We need the bar of a hand clamp. An upper jaw slides along it and grips it by tilting. Take heights from the centre of the lower jaw's pivot, a 6.05 mm pin that crosses the bar through its broad sides.

- Foot: held for good between two handle cheeks 10 mm apart, which reach at least 17 mm below the pivot.
- Sliding jaw: its eye is 18.2 x 10.2 mm inside, the long way pointing to the jaws. Two of its edges, 15.6 mm apart in height, bite on the narrow sides with 7.3 kN each.
- Travel: the jaw goes on from above, and afterwards must stop with its top edge at 232 mm.

The clamping load is 1.96 kN, 58 mm ahead of the bar's centre. Any bending is lost from a 2.5 mm clamping stroke. The shop is damp, and the bar is not oiled. We build 20,000 a year.

The eye and the cheeks call for an 18 x 10 mm bar, which leaves 0.2 mm of play in the eye. The load bends it with 1,960 N x 58 mm = 114 N m, or 225 MPa. Over 200 mm of bar that moves the jaw's face by 1.4 mm, so the long side must lie in the plane of the load.

I use cold-drawn 16MnCr5, sawn to length, case hardened against the biting edges and nickel plated against damp. The section is the same throughout, with 2 mm corners. A flute 1.5 mm deep on each broad side saves 32 g in all for about 1% of the stiffness.

The pivot hole is 6.2 mm. The end stop cannot exist before the jaw is on, so the top is staked afterwards: two 5 mm dents swell a lug 0.8 mm out of the rear edge at 232 mm. That end is kept soft for it.

The model, in FreeCAD:

```python
"""Rail."""

import FreeCAD as App
import Part
from FreeCAD import Vector

A = (0, 0)
HOLE_D = 6.2
RAIL_W, RAIL_R, RAIL_TOP = 18, 2, 235
RAIL_T, RAIL_FOOT = 10, -17
FLUTE_R, FLUTE_DEPTH = 6, 1.5  # the same flute on the back
DENT_AT, DENT_D, DENT_DEPTH = (5, 231.5), 5, 1
LUG_OUT, LUG_W, LUG_H, LUG_Z = 0.8, 8, 3, 232
THROUGH = 40  # long enough to cut through any piece


def cross_hole(at, d):
    """The room of a hole from side to side."""
    x, z = at
    return Part.makeCylinder(d / 2, THROUGH, Vector(x, -THROUGH / 2, z), Vector(0, 1, 0))


def rounded_bar(x, z, w, t, h, r):
    """An upright bar centred on (x, 0), its upright edges rounded."""
    bar = Part.makeBox(w, t, h, Vector(x - w / 2, -t / 2, z))
    upright = [e for e in bar.Edges if abs(e.tangentAt(e.FirstParameter).z) > 0.99]
    return bar.makeFillet(r, upright)


staked = True

rail = rounded_bar(0, RAIL_FOOT, RAIL_W, RAIL_T, RAIL_TOP - RAIL_FOOT, RAIL_R)
for side in (1, -1):
    flute = Part.makeCylinder(
        FLUTE_R,
        RAIL_TOP - RAIL_FOOT,
        Vector(0, side * (RAIL_T / 2 + FLUTE_R - FLUTE_DEPTH), RAIL_FOOT),
    )
    rail = rail.cut(flute)
rail = rail.cut(cross_hole(A, HOLE_D))

if staked:  # two dents swell the rear edge to a lug, the sliding jaw's end stop
    for side in (1, -1):
        dent = Part.makeCylinder(
            DENT_D / 2,
            2 * DENT_DEPTH,
            Vector(DENT_AT[0], side * RAIL_T / 2 - DENT_DEPTH, DENT_AT[1]),
            Vector(0, 1, 0),
        )
        rail = rail.cut(dent)
    lug = rounded_bar(
        RAIL_W / 2 + LUG_OUT - RAIL_R, LUG_Z, 2 * RAIL_R, LUG_W, LUG_H, RAIL_R - 0.2
    )
    rail = rail.fuse(lug)

result = rail.removeSplitter()
Part.show(result)
```
